Design the cartridge that carries the front of a waterjet's 8 mm shaft and keeps the water out of the hull; 200 a year. From its front face, x = 0, it holds two ball bearings of 8 x 22 x 7 mm side by side, with a 12 mm retaining clip on the shaft just behind them, and two shaft seals of 8 x 16 x 5 mm with grease between. A cap of 44 mm covers the front, held by three M3 screws on a 36 mm circle that go on into the duct. The duct's socket is 28 mm in diameter, with its mouth at x = 4 and its floor at 32.3. The shaft turns at up to 16,000 rpm and pushes forward with about 270 N, in sea water at the rear end.

Bearings and seals must share one axis at 16,000 rpm. I therefore turn the housing from 6061-T6 and bore all their seats in one chucking, from the front. Anodising protects it in sea water.

The 22 mm bearing bore is 14 mm deep, so the outer rings end level with the front face and the cap takes the forward thrust. Behind it a 19 mm room, 3 mm long, clears the turning clip. The 16 mm seal bore is 13 mm long: two seals and 3 mm of grease. A 2 mm lip with a 10 mm hole closes the end.

A 44 x 4 mm flange sets the position at the socket's mouth, and the body stops 0.3 mm short of the floor, so only one face locates it. The O-ring groove leaves 1.5 mm of wall over the rear bearing, the thinnest place.

The part in CadQuery (millimetres):

```python
"""Bearing housing. The brief's x is Z here: the front face lies at z = 0, and the rear end points up."""

import cadquery as cq

HOUSING_L = 32
HOUSING_D = 28
HOUSING_FLANGE = 4
HOUSING_FLANGE_D = 44
CAP_SCREWS = (18, 90, 360, 3)  # radius, start angle, span, count
BEARING_D = 22
BEARING_W = 7
SEAL_D = 16
SLIP = 0.05  # play of a spigot in its socket
GROOVE_W = 2.7  # for O-rings of 2 mm cord


def turned(profile):
    """A body of revolution about Z from (diameter, z) corners."""
    return (
        cq.Workplane("XZ")
        .polyline([(d / 2, z) for d, z in profile])
        .close()
        .revolve(360, (0, 0), (0, 1))
    )


def groove(outer, root, z):
    return [(outer, z - GROOVE_W / 2), (root, z - GROOVE_W / 2), (root, z + GROOVE_W / 2), (outer, z + GROOVE_W / 2)]


HOUSING_SEAL = 14
CLIP_ROOM = 17

body = turned([(BEARING_D + 1, 0), (HOUSING_FLANGE_D, 0), (HOUSING_FLANGE_D, HOUSING_FLANGE), (HOUSING_D - SLIP, HOUSING_FLANGE),
               *groove(HOUSING_D - SLIP, HOUSING_D - 3, HOUSING_SEAL), (HOUSING_D - SLIP, HOUSING_L - 1),
               (HOUSING_D - 1, HOUSING_L), (10, HOUSING_L), (10, HOUSING_L - 2), (SEAL_D, HOUSING_L - 2), (SEAL_D, CLIP_ROOM + 0.5),
               (SEAL_D + 1, CLIP_ROOM), (19, CLIP_ROOM), (19, 2 * BEARING_W), (BEARING_D, 2 * BEARING_W), (BEARING_D, 0.5)])

screw_holes = cq.Workplane("XY").polarArray(*CAP_SCREWS).circle(3.4 / 2).extrude(HOUSING_FLANGE)

result = body.cut(screw_holes)
```
